- A live pin of a plug-in joint: 40 A continuous and 0.94 kA for one second.
- Datum: the pin's tip, which must stand 32.5 mm in front of its plastic carrier.
- The mating jaws are made for a 3 mm round pin and take in its first 14 mm. They stand 2.5 mm apart and must be spread by it.
- Behind the jaws the pin passes a rubber sleeve with a 2.8 mm hole, then a 3.3 mm hole in the carrier's 1.5 mm front wall.
- Behind that wall is a cell 7.3 mm wide and 8.2 mm high, closed by a stopper 52 mm from the tip. The pin's lower side runs 0.2 mm above the cell's floor.
- A 10 mm² stranded wire is welded on before the pin goes in, and the joint then lies in the cell; the weld is 10 mm long.
- The pin goes in from the rear and must not pull out forwards.
- 80,000 a year.

Stock 3 mm copper wire already has the right section, so the pin is straightened, cut to 52 mm, pointed and flattened, with no waste. ETP copper loses about 0.2 W in it at 40 A (0.0172 x 0.052 / 7.07 x 40²). Tin plating protects it.

Stranded wire welds poorly to a round rod, so the tail is flattened to 5.9 x 1.2 mm over 14 mm. That takes the 10 mm weld and leaves room for the strands to run out. The flat keeps nearly the rod's section, 6.8 against 7.1 mm², so it is no hot spot. It lies flush with the rod's lower side, which leaves the cell's height free for the wire.

The widening tail is also the stop. It cannot pass the 3.3 mm hole, and it begins 0.4 mm behind the carrier's front wall. A 0.5 mm chamfer at the tip leads the pin through the rubber and between the jaws.

The part in CadQuery (millimetres):

```python
"""Stub. Round copper pin; its tail is flattened for the weld."""

import cadquery as cq

STUB_D, STUB_L, STUB_FLAT, STUB_LEAD = 3, 52, 14, 0.5  # the flat takes a weld of 10 and the strands' run-out
FLAT_T, FLAT_W, FLAT_BLEND = 1.2, 5.9, 3.6

rod_l = STUB_L - STUB_FLAT - FLAT_BLEND
flat_y = (FLAT_W - FLAT_T) / 2  # centres of the flat's round edges
flat_z = (FLAT_T - STUB_D) / 2

rod = cq.Workplane("YZ").circle(STUB_D / 2).extrude(rod_l).faces("<X").edges().chamfer(STUB_LEAD)

tail = (
    cq.Workplane("YZ", origin=(rod_l, 0, 0))
    .circle(STUB_D / 2)
    .workplane(offset=FLAT_BLEND)
    .moveTo(flat_y, flat_z + FLAT_T / 2)
    .lineTo(-flat_y, flat_z + FLAT_T / 2)
    .threePointArc((-FLAT_W / 2, flat_z), (-flat_y, flat_z - FLAT_T / 2))
    .lineTo(flat_y, flat_z - FLAT_T / 2)
    .threePointArc((FLAT_W / 2, flat_z), (flat_y, flat_z + FLAT_T / 2))
    .close()
    .loft()
    .faces(">X")
    .wires()
    .toPending()
    .extrude(STUB_FLAT)
)

result = rod.union(tail)
```
